Under a pool cleaner's deck, one piece must share 25.5 L/min between two suction jets (7.75 each) and a thrust jet (10). Take the inlet's vertical axis and the deck's underside as datum; x is forward, y left.

The inlet pipe is 14 mm across with a 1.5 mm O-ring in a 1.1 mm groove, and ends 9.5 mm below the deck. Two frame bosses end at that same level, at (10, 14) and (13, -24), for 4.8 × 22 mm screws from below.

All outlets lie 17.5 mm down. Forward, an elbow with a 9.6 mm spigot is cemented in, its end 10 mm from the axis. To the right, a hose of 8 mm bore is pushed on, its end 29 mm from the axis. To the rear, a nozzle swivels 12 degrees each way on a 13 mm ball centred at (-19, -21.5), sealed by a 10 × 1.5 O-ring. A plate with two 3.5 mm screws, 13.5 mm to each side, clamps it.

Pressure reaches 2.6 bar in chlorinated water. We need 100,000 a year.

Four water connections and two fixings in one piece point to a moulding. I use PVC, which takes solvent cement at the elbow. The mould parts through the galleries, with a fixed core for the inlet, which lies along the draw, and a sliding core for each outlet.

The inlet socket is 14.2 mm, which squeezes the O-ring by 20 %. At 2.6 bar it pushes the piece down with 158 mm² × 0.26 = 41 N, and both bosses lie ahead of that force. So the ears aren't flat tabs but upright webs, 3.5 mm thick and 12 mm high. I estimate 11 MPa in them with the twist, to be tested.

The ball's recess goes 4.65 mm past its centre, so that the O-ring in the corner is also squeezed by 20 %. Bosses beside it take the plate's screws.

The thrust outlet branches off the right-hand gallery, which keeps the body compact but sends 17.8 L/min through a bore of about 5.3 mm, at some 13 m/s. The flow split must be measured.

CAD program (FreeCAD, mm):

```python
"""Water distributor. The inlet's axis stands at x = -97, y = 0, and the deck's underside lies at z = 71.5."""

import math
import FreeCAD as App
import Part
from FreeCAD import Vector

WALL = 3.5
DRAFT = 1
CORE_DRAFT = 0.6
SCREW_CLEAR = 5.3
BOSS_D = 9.8
SMALL_PILOT = 2.9
SMALL_BOSS_D = 7.4
GLUE_PLAY = 0.1
TYRE_R = 80
AXLE_Z = TYRE_R
BLOCK_H = 10
DECK_Z = AXLE_Z - BLOCK_H / 2
UNDER_Z = DECK_Z - WALL
DISTRIBUTOR_SCREWS, EAR_Z = [(-87, 14), (-84, -24)], (50, 62)
ELBOW_D = 9.6
MAST_X = -97
BARB_D = 8.4
BARB_CREST = 9
BARB_L = 15
HOSE_D = 11
SPIGOT_D = 14
SPIGOT_Z = 62
SPIGOT_PLAY = 0.2
GALLERY_Z, GALLERY_END, GALLERY_BORE, BRANCH_BORE, THRUST_BORE = 54, -29, 6.1, 5.2, 5.6
BRANCH_X = -74
BRANCH_LEG = 13
BRANCH_SOCKET = 7
THRUST_AT = (-116, -21.5, GALLERY_Z)
BALL_D = 13
THRUST_SCREW_Y = 13.5
THRUST_PLATE_T = 3
THRUST_SEAT = 4.65  # depth of the O-ring's recess, for 20 % squeeze


def tan(degrees):
    return math.tan(math.radians(degrees))


def facing(point, way, seam=(1, 0, 1)):
    """The place at a point whose z looks along a way, and whose x, where a round has its seam, leans toward seam."""
    return App.Placement(Vector(point), App.Rotation(Vector(seam), Vector(), Vector(way), "ZXY"))


def turned(outline, place=App.Placement()):
    """Revolves an outline of (radius, z) about the z axis of a place; a third number rounds that corner."""
    points = [Vector(p[0], 0, p[1]) for p in outline]
    corners = []
    for i, corner in enumerate(points):
        if len(outline[i]) == 3:
            radius = outline[i][2]
            back = (points[i - 1] - corner).normalize()
            ahead = (points[(i + 1) % len(points)] - corner).normalize()
            half = back.getAngle(ahead) / 2
            first = corner + back * (radius / math.tan(half))
            middle = corner + (back + ahead).normalize() * (radius / math.sin(half) - radius)
            last = corner + ahead * (radius / math.tan(half))
            corners.append((first, middle, last))
        else:
            corners.append((corner,))
    edges = []
    for corner, following in zip(corners, corners[1:] + corners[:1]):
        if len(corner) == 3:
            edges.append(Part.Arc(*corner).toShape())
        edges.append(Part.LineSegment(corner[-1], following[0]).toShape())
    section = Part.Face(Part.Wire(edges))
    solid = section.revolve(Vector(0, 0, 0), Vector(0, 0, 1), 360)
    solid.Placement = place
    return solid


def rod(d, start, end, draft=0.0, seam=(1, 0, 1)):
    """A round of diameter d at start that narrows by its draft toward end."""
    run = Vector(end) - Vector(start)
    return turned([(0, 0), (d / 2, 0), (d / 2 - run.Length * tan(draft), run.Length), (0, run.Length)], facing(start, run, seam))


def post(d, spot, z0, z1, draft=DRAFT, seam=(1, 0, 1)):
    """An upright boss or cored hole, of diameter d at z0."""
    return rod(d, (*spot, z0), (*spot, z1), draft, seam)


def rib(thickness, start, end, z0, z1):
    """An upright drafted rib between two spots, of full size at z0."""
    length, height = math.dist(start, end), abs(z1 - z0)
    inset = height * tan(DRAFT)
    block = Part.makeWedge(0, 0, -thickness / 2, inset - thickness / 2, inset,
                           length, height, thickness / 2, thickness / 2 - inset, length - inset)
    along = Vector(end[0] - start[0], end[1] - start[1], 0)
    block.Placement = App.Placement(Vector(*start, z0), App.Rotation(along, Vector(0, 0, z1 - z0), Vector(), "XYZ"))
    return block


def barb(root, way):
    """A hose barb with two ridges."""
    r, crest, step = BARB_D / 2, BARB_CREST / 2, BARB_L / 3
    return turned([(0, -1), (r, -1), (r, step), (crest, step), (r, 2 * step), (crest, 2 * step), (r - 0.4, BARB_L), (0, BARB_L)], facing(root, way))


GALLERY = Vector(MAST_X, 0, GALLERY_Z)
BRANCH_END = BRANCH_X - BRANCH_LEG + BRANCH_SOCKET - MAST_X


def thrust_flange(thickness):
    x, y, z = THRUST_AT
    r, low, high = 8.4 / 2, y - THRUST_SCREW_Y, y + THRUST_SCREW_Y
    outline = Part.Wire([
        Part.LineSegment(Vector(x, low, z - r), Vector(x, high, z - r)).toShape(),
        Part.Arc(Vector(x, high, z - r), Vector(x, high + r, z), Vector(x, high, z + r)).toShape(),
        Part.LineSegment(Vector(x, high, z + r), Vector(x, low, z + r)).toShape(),
        Part.Arc(Vector(x, low, z + r), Vector(x, low - r, z), Vector(x, low, z - r)).toShape(),
    ])
    return Part.Face(outline).extrude(Vector(thickness, 0, 0))


def distributor_passages():
    """The well under the inlet pipe, and the ways from it to the right-hand hose, the forward elbow and the thrust nozzle."""
    socket, floor = (SPIGOT_D + SPIGOT_PLAY) / 2, GALLERY_Z - 3.8
    well = [(0, floor), (socket - 0.9, floor, 0.6), (socket - 0.7, SPIGOT_Z - 0.5), (socket, SPIGOT_Z - 0.5), (socket, UNDER_Z - 0.8), (socket + 0.5, UNDER_Z), (0, UNDER_Z)]
    seat, bottom = (ELBOW_D + GLUE_PLAY) / 2, BRANCH_END - BRANCH_SOCKET
    branch = [(0, 0), (BRANCH_BORE / 2, 0), (BRANCH_BORE / 2 + 0.2, bottom), (seat, bottom), (seat + 0.1, BRANCH_END), (0, BRANCH_END)]
    return [turned(well, App.Placement(Vector(MAST_X, 0, 0), App.Rotation())),
            rod(GALLERY_BORE, GALLERY + Vector(0, GALLERY_END - BARB_L, 0), GALLERY, CORE_DRAFT),
            turned(branch, facing(GALLERY, (1, 0, 0))),
            rod(THRUST_BORE, THRUST_AT, (MAST_X, *THRUST_AT[1:]), CORE_DRAFT)]


def make_water_distributor():
    x, y, z = THRUST_AT
    rear = facing(THRUST_AT, (-1, 0, 0), (0, 1, 0))
    hose_end = GALLERY + Vector(0, GALLERY_END, 0)
    # the thrust pipe is a hair thinner than the hose pipe, so that their walls cross and don't just touch
    thrust_r = HOSE_D / 2 - 0.005
    solids = [
        post(SPIGOT_D + 5.6, (MAST_X, 0), GALLERY_Z, UNDER_Z),
        turned([(0, 0), (SPIGOT_D / 2 + 2.8, 0), (SPIGOT_D / 2 + 2.6, -6.5, 3), (0, -6.5)], App.Placement(GALLERY, App.Rotation())),
        rod(HOSE_D, GALLERY, hose_end),
        barb(hose_end, (0, -1, 0)),
        turned([(0, 0), (HOSE_D / 2, 0), (HOSE_D / 2, 7), (ELBOW_D / 2 + 2.2, 9), (ELBOW_D / 2 + 2.2, BRANCH_END), (0, BRANCH_END)], facing(GALLERY, (1, 0, 0))),
        # seat of the thrust nozzle
        turned([(0, 0), (BALL_D / 2 + 2.6, 0), (BALL_D / 2 + 2.6, -3), (thrust_r, -8.5), (thrust_r, x - MAST_X), (0, x - MAST_X)], rear),
        thrust_flange(THRUST_PLATE_T),
    ]
    holes = []
    for way in (-1, 1):
        screw_y = y + way * THRUST_SCREW_Y
        solids.append(rod(SMALL_BOSS_D, (x, screw_y, z), (x + 12, screw_y, z)))
        holes.append(rod(SMALL_PILOT, (x, screw_y, z), (x + 10.8, screw_y, z), CORE_DRAFT))
    # ears, on upright webs that hold it against the water's thrust
    for spot in DISTRIBUTOR_SCREWS:
        root = (MAST_X, min(spot[1], 0))
        inward = (root[0] - spot[0], root[1] - spot[1], 0)  # keeps the boss's seam inside the web
        for end in EAR_Z:
            solids.append(rib(WALL, root, spot, GALLERY_Z, end))
            solids.append(post(BOSS_D + 0.4, spot, GALLERY_Z, end, seam=inward))
            holes.append(post(SCREW_CLEAR, spot, GALLERY_Z, end, -DRAFT))
    holes += distributor_passages()
    holes.append(Part.makeSphere(BALL_D / 2 + 0.08, Vector(x, y, z), Vector(-1, 0, 0)))
    holes.append(turned([(0, 0), (BALL_D / 2 + 0.2, 0), (BALL_D / 2, -THRUST_SEAT), (0, -THRUST_SEAT)], rear))

    part = solids[0]
    for solid in solids[1:]:
        part = part.fuse(solid)
    part = part.removeSplitter()
    for hole in holes:
        part = part.cut(hole)
    return part


result = make_water_distributor()
Part.show(result)
```
